Removable upper hinge arm for a heavy rack door, 2,000 a year. It holds the door's top pin sideways; the weight rests on the lower hinge. Datum: the pin's axis, x into the rack, y toward the rack's near side, heights from the top of the frame's rail, in mm.

- A bought flanged bush, 18 outside, goes round the pin at (0, 0).
- A 16 mm stop pin is welded in at (-15.6, -36.8) and hangs into a slot in the door.
- The frame's flat top runs from x = 93.7 to 113.7. Two captive M8 screws rise through it at x = 103.7, y = -51 and -126, and stand 8.4 proud.
- The rack's side is at y = 24.
- The shut door's back is at x = 86.5. The arm enters the door through an opening that begins there at y = -56 and runs round the hinge edge, so that the door can swing 120° round the arm.
- To free the door, the arm is lifted 13 mm, below an edge at height 23.

The door pulls with 110 N. Pushed against its stop with 100 N at the free edge, it twists the arm with 67 N·m. Indoors.

The loads are all horizontal and act close to the arm's plane, so a flat plate is enough. It is 8 mm S355 steel, laser-cut and powder-coated. That thickness uses nearly all of the screws' 8.4 mm, and the arm can still rise 13 mm with 2 mm left above it.

The bush's seat is reamed to 18 mm, since a laser edge is too rough for a press fit. The stop pin's hole is 16.2 mm, loose enough to drop the pin in for welding. Both holes sit in a rounded nose 30 mm wide, with 6 mm or more of metal round them.

The arm widens to 76 mm where it reaches the frame, then runs along the rail as a tail 24 mm wide. The tail carries two M8 threads, 75 mm apart. The stop's twist puts 67 / 0.075 = 890 N on each screwed joint, which the clamping friction of an M8 can hold. Threading the arm itself means there are no loose nuts to drop into a running rack.

CAD program (FreeCAD, mm):

```python
"""Top hinge arm."""

from math import cos, radians, sin

import FreeCAD as App
import Part
from FreeCAD import Vector

SKIN = 1.5
DEPTH = 120
BACK_X = DEPTH + SKIN
RACK_HALF = 350
GAP = 7.2
FRAME_D = 20
FRAME_X = BACK_X + GAP
PIVOT = (35, 326)
ARM_T = 8
NOSE_R = 15
WELD_GAP = 0.2
BUSH_D = 18
STOP_D = 16
STOP_R = 40
STOP_FROM = -113


def polar(radius, angle):
    return Vector(radius * cos(radians(angle)), radius * sin(radians(angle)), 0)


STOP_AT = polar(STOP_R, STOP_FROM)
ARM_SCREWS, ARM_TAIL = (200, 275), (24, 12)  # along the top rail; the tail's width, and its end past the screw
M8 = 8

ARM_TAPS = [Vector(FRAME_X + FRAME_D / 2 - PIVOT[0], y - PIVOT[1], 0) for y in ARM_SCREWS]

root, inner, outer = FRAME_X - PIVOT[0], STOP_AT.y - NOSE_R, RACK_HALF - PIVOT[1]
corner = Vector(root + FRAME_D - ARM_TAIL[0], inner, 0)
tail_end = ARM_TAPS[0].y - ARM_TAIL[1]

# from the pivot to the straight flank of the nose
flank_angle = STOP_FROM + 270
flank = polar(NOSE_R, flank_angle)
start = STOP_AT + flank

top = Vector(0, NOSE_R, 0)
bottom = Vector(STOP_AT.x, inner, 0)
straight = Part.makePolygon([
    top,
    Vector(root, outer, 0),
    Vector(root + FRAME_D, outer, 0),
    Vector(root + FRAME_D, tail_end, 0),
    Vector(corner.x, tail_end, 0),
    corner,
    bottom,
])
outline = Part.Wire(
    [
        Part.LineSegment(start, flank).toShape(),
        Part.Arc(flank, polar(NOSE_R, (flank_angle + 90) / 2), top).toShape(),
    ]
    + straight.Edges
    + [Part.Arc(bottom, STOP_AT + polar(NOSE_R, (flank_angle + 270) / 2), start).toShape()]
)
piece = Part.Face(outline).extrude(Vector(0, 0, ARM_T))

# the tail's inside corner and its two end corners
corners = [
    e for e in piece.Edges
    if e.BoundBox.ZLength > ARM_T / 2
    and e.CenterOfMass.x > 0
    and e.CenterOfMass.y < inner + 0.01
]
piece = piece.makeFillet(4, corners)

holes = [Part.makeCylinder(M8 / 2, ARM_T, p) for p in ARM_TAPS]
holes.append(Part.makeCylinder(BUSH_D / 2, ARM_T))
holes.append(Part.makeCylinder((STOP_D + WELD_GAP) / 2, ARM_T, STOP_AT))
piece = piece.cut(holes)

result = piece
Part.show(result)
```
